- One of two feet under a switch-box bracket; this one also holds the air filter unit.
- Datum: the middle of the drive's deck.
- Deck: M5 threads 40 mm out and 15 either side; one is used.
- Bracket: a 2 mm sheet leg, its outer face 30 out, with 7.6 mm holes 19 up and 12 either side. It is screwed on from its inner side with M5.
- Switch box: reaches 68.3 out, from 42 up.
- Air unit: two M6 bolts, 24 apart, 30 above its port axis. It hangs 87 below that axis and must stay above deck level. Its centre is about 35 from its mounting face.
- Air unit 0.5 kg, shaken at 3 g.
- Wet hall. 3,000 a year.

Everything here is a flat strip with two bends, so it is 2 mm DC01, laser cut, bent and powder coated.

The strip is 44 mm wide. The inner leg stands against the bracket. Two collars are drawn out of it and tapped M5: 3.7 mm of thread where the sheet alone has 2, and no loose nuts. They stand 1.7 mm proud, inside the bracket's holes.

The outer leg's inner face is 69.5 mm out, 1.2 clear of the box. The bolts have to sit at least 87 + 30 = 117 mm up, so the leg is 142 high. Its two 6.6 mm slots take the bolts up to 131, and the unit can be shifted in height.

Shaking gives 15 N about 95 mm up. With the unit's weight that is 1.6 N·m on 29 mm³, or 55 MPa, and about the same where the slots narrow the leg.

The part in CadQuery (millimetres):

```python
"""Tall foot."""

import cadquery as cq

CLEAR = {5: 5.5, 6: 6.6, 8: 9, 10: 10.5}
DECK_HOLES = (80, 30)
SHEET, BEND_R, STRIP_CORNER = 2, 2, 3
BRIDGE_HALF = 30
FOOT_Y = 44
INNER_LEG = 33
TALL_X = 71.5
TALL_LEG = 142
SIDE_SCREW_Y, SIDE_SCREW_Z, FOOT_SLOT, TALL_SLOT, AIR_BOLT_Y = 12, 19, (40, 59), (30, 131), 12
SLEEVE = 7
SLEEVE_HIGH = 1.7


def folded(inner_leg, outer_x, outer_leg):
    """Sheet bent into a U, with round corners at both ends."""
    x0, x1 = BRIDGE_HALF, outer_x
    strip = (
        cq.Workplane("XZ")
        .polyline([
            (x0, inner_leg), (x0, 0), (x1, 0), (x1, outer_leg),
            (x1 - SHEET, outer_leg), (x1 - SHEET, SHEET), (x0 + SHEET, SHEET), (x0 + SHEET, inner_leg),
        ])
        .close()
        .extrude(FOOT_Y / 2, both=True)
    )
    inner_bends = cq.selectors.BoxSelector((x0 + 1, -1, SHEET - 0.5), (x1 - 1, 1, SHEET + 0.5))
    return (
        strip
        .edges("|Y and <Z").fillet(BEND_R + SHEET)
        .edges(inner_bends).fillet(BEND_R)
        .edges("|X").filter(lambda e: abs(e.Length() - SHEET) < 0.01).fillet(STRIP_CORNER)
    )


def foot(inner_leg, outer_x, outer_leg):
    deck_slots = (
        cq.Workplane("XY")
        .pushPoints([(sum(FOOT_SLOT) / 2, side * DECK_HOLES[1] / 2) for side in (-1, 1)])
        .slot2D(FOOT_SLOT[1] - FOOT_SLOT[0] + CLEAR[5], CLEAR[5])
        .extrude(SHEET)
    )
    side_screws = [(y, SIDE_SCREW_Z) for y in (-SIDE_SCREW_Y, SIDE_SCREW_Y)]
    sleeves = (
        cq.Workplane("YZ").workplane(offset=BRIDGE_HALF - SLEEVE_HIGH)
        .pushPoints(side_screws).circle(SLEEVE / 2).extrude(SLEEVE_HIGH)
    )
    screw_holes = cq.Workplane("YZ").pushPoints(side_screws).circle(5 / 2).extrude(BRIDGE_HALF + SHEET)
    return folded(inner_leg, outer_x, outer_leg).cut(deck_slots).union(sleeves).cut(screw_holes)


tall_slots = (
    cq.Workplane("YZ").workplane(offset=TALL_X)
    .pushPoints([(-AIR_BOLT_Y, sum(TALL_SLOT) / 2), (AIR_BOLT_Y, sum(TALL_SLOT) / 2)])
    .slot2D(TALL_SLOT[1] - TALL_SLOT[0] + CLEAR[6], CLEAR[6], 90)
    .extrude(-SHEET)
)
tall = foot(INNER_LEG, TALL_X, TALL_LEG).cut(tall_slots)

result = tall
```
